Beside the latch of a clamping ring, two level steel plates have to act as one. We need the short wall that joins them along their edge.

Positions are (x, y) in mm from the ring's centre:
1. The plates' facing sides are 81 mm apart.
2. Their edge slants from (485, −169) to (675, −279), runs along y = −279, then turns by 30° on to a line whose normal points to 300°, 630 mm from the centre.
3. The wall covers the edge from x = 670 to x = 845 and leaves at least 8 mm of plate outside it.
4. A latch arm between the plates has its nearest side on a line from (635, −251) to (688, −158). Keep 20 mm away.
5. If the latch bears on one plate only, 11.8 kN has to cross to the other through this wall.

The ring works in the sea. Twelve are needed a year.

One strip with a single 30° bend follows both edges and saves a corner weld. It is laser-cut from S355, bent on the brake, welded between the plates and painted with them.

The strip is 81 mm high, to fill the gap. Its middle line runs 16 mm inside the plates' edge, so with 12 mm of thickness a 10 mm ledge is left for the outer weld. At the inner end, where the plates' edge slants, a square outer corner would miss the 8 mm: it would have only 6 mm of plate beside it. That upright corner is bevelled by 4 mm before the strip is bent, which leaves 8 mm. The bend has an inside radius of 30 mm.

Along its middle the wall is about 185 mm long. Along the wall, the 11.8 kN gives 11,800 / (12 × 185) = 5 MPa of shear. Across it, the force bends the wall into an S between the plates, which is far harder on it: 11,800 × 81 / 2 = 478,000 N mm on a section of 185 × 12² / 6 = 4,440 mm³ gives 108 MPa. S355 yields at 355 MPa, so the thickness has a margin of about 3. The bending would open a weld on one side only, so the wall needs a fillet along its inner side too, at both plates. It is laid from the wall's two ends before the latch arm is fitted. The inner end stays more than 30 mm from the latch arm.

The model, in OpenSCAD:

```openscad
// Latch web.

$fn = 96;

// The point u out along that angle and v to the left of it.
function polar(angle, u, v = 0) =
    [u * cos(angle) - v * sin(angle), u * sin(angle) + v * cos(angle)];

// Where two sides meet. A side is the angle of its normal and its distance from the origin.
function corner(a, b) =
    let (turn = b[0] - a[0])
    polar(a[0], a[1], (b[1] - a[1] * cos(turn)) / sin(turn));

CLAMP_T = 80;
SHIM = 1;  // the shim under a clamp is picked from 0.5 to 1.5 to suit the welded gap
GAP = CLAMP_T + SHIM;
WEB = 12;  // thickness
WEB_BEND = 30;  // inside radius
WEB_IN = 16;  // middle of a web from the plate's edge
WEB_BEVEL = 4;  // on the inner end's outer corner, where the plates' edge slants
LATCH_WING = 279;
LATCH_SLOPE = 630;

wing = [270, LATCH_WING - WEB_IN];
slope = [300, LATCH_SLOPE - WEB_IN];
inner_end = corner([0, 670], wing);
outer_end = corner(slope, [0, 845]);

// The bend's centre lies one middle radius in from both sides.
bend_r = WEB_BEND + WEB / 2;
bend_centre = corner(wing - [0, bend_r], slope - [0, bend_r]);
bend_steps = ceil($fn * (slope[0] - wing[0]) / 360);

// Points of the bend at radius r, from one side's normal to the other's.
function bend(r, from, to) =
    [for (i = [0 : bend_steps])
        bend_centre + polar(from + (to - from) * i / bend_steps, r)];

module web() {
    linear_extrude(GAP)
        polygon(concat(
            [inner_end + polar(wing[0], WEB / 2 - WEB_BEVEL),
             inner_end + polar(wing[0], WEB / 2, WEB_BEVEL)],
            bend(WEB_BEND + WEB, wing[0], slope[0]),
            [outer_end + polar(slope[0], WEB / 2),
             outer_end - polar(slope[0], WEB / 2)],
            bend(WEB_BEND, slope[0], wing[0]),
            [inner_end - polar(wing[0], WEB / 2)]
        ));
}

web();
```
